To clean its filter, an ash vacuum cleaner lets a burst of air through the lid. This valve shuts that passage from below and opens downward. Datum: the valve's upright axis; heights from the floor.

- Seat: a raised ring round an 18 x 44 mm passage with round ends, 21 x 47 outside, its face at 325.
- A 3 mm foam seal with a 7.2 mm hole lies between valve and seat and is pressed in by 0.8 mm.
- Guide in the lid: a bore from 327 to 342, tapering from 8.2 to 7.9 mm.
- Spring, 9.2 mm inside, from 342 up to 364, pushing up with 17.5 N. A 12 mm washer and a 3.5 x 13 screw on the valve's top hold it.
- Two ribs of the lid stand 12.9 mm to one side of the axis.
- A lever presses the screw down by 6 to 7 mm.
- Vacuum below: 20.5 kPa. The valve itself must not leak.
- 60,000 a year.

The valve has to slide dry in a plastic guide and seal a long slot, so it is one acetal moulding: a disc with a stem.

The disc is 25 x 51 mm and 2.5 mm thick. It laps the passage by 3.5 mm all round, 2 mm more than the seat's ring, so a little sideways play does no harm. Its top lies at 322.8, which puts the seal 0.8 mm into the seat. One straight edge runs 0.4 mm from the lid's two ribs, so the disc can't turn away from its slot.

The stem starts at 8 mm and tapers upward with its draft, like the guide, which leaves about 0.3 mm of play along the bore. At 8 mm it also stretches the seal's hole, which keeps the foam in place. It ends at 364, where the washer traps the spring.

A core pin from each end hollows the stem: a pilot hole for the screw above, a 4 mm bore below. The 2.5 mm left between them keeps the stem airtight.

The part in OpenSCAD (millimetres):

```openscad
// Cleaning valve, stem up. The origin is on its axis at the top of the disc, 322.8 above the floor.

$fn = 96;

WALL = 2.5;
DRAFT = 0.7;
SLIGHT = 0.55;
SMALL_PILOT = 2.8;
VALVE_BORE = [18, 44];
VALVE_LAP = 3.5;
VALVE_Z = 322.8;
STEM = 8;
STEM_TOP = 364;

w = VALVE_BORE[0] + 2 * VALVE_LAP;
length = VALVE_BORE[1] + 2 * VALVE_LAP;
stem = STEM_TOP - VALVE_Z;
corner = w / 2 - 0.1;
eps = 0.01;

// Cone of radius r at z = 0 that narrows upward, carried on below by lead.
module tapered(r, h, taper, lead = eps) {
    translate([0, 0, -lead])
        cylinder(h = h + lead, r1 = r + lead * tan(taper), r2 = r - h * tan(taper));
}

module valve() {
    difference() {
        union() {
            translate([0, 0, -WALL])
                linear_extrude(WALL)
                    offset(r = corner)
                        square([w - 2 * corner, length - 2 * corner], center = true);
            tapered(STEM / 2, stem, SLIGHT, lead = WALL / 2);
        }
        // pilot hole, down from the top of the stem
        translate([0, 0, stem])
            mirror([0, 0, 1])
                tapered(SMALL_PILOT / 2, 15, SLIGHT);
        // hollow, up from the underside of the disc
        translate([0, 0, -WALL])
            tapered(4 / 2, stem - 15, DRAFT);
    }
}

valve();
```
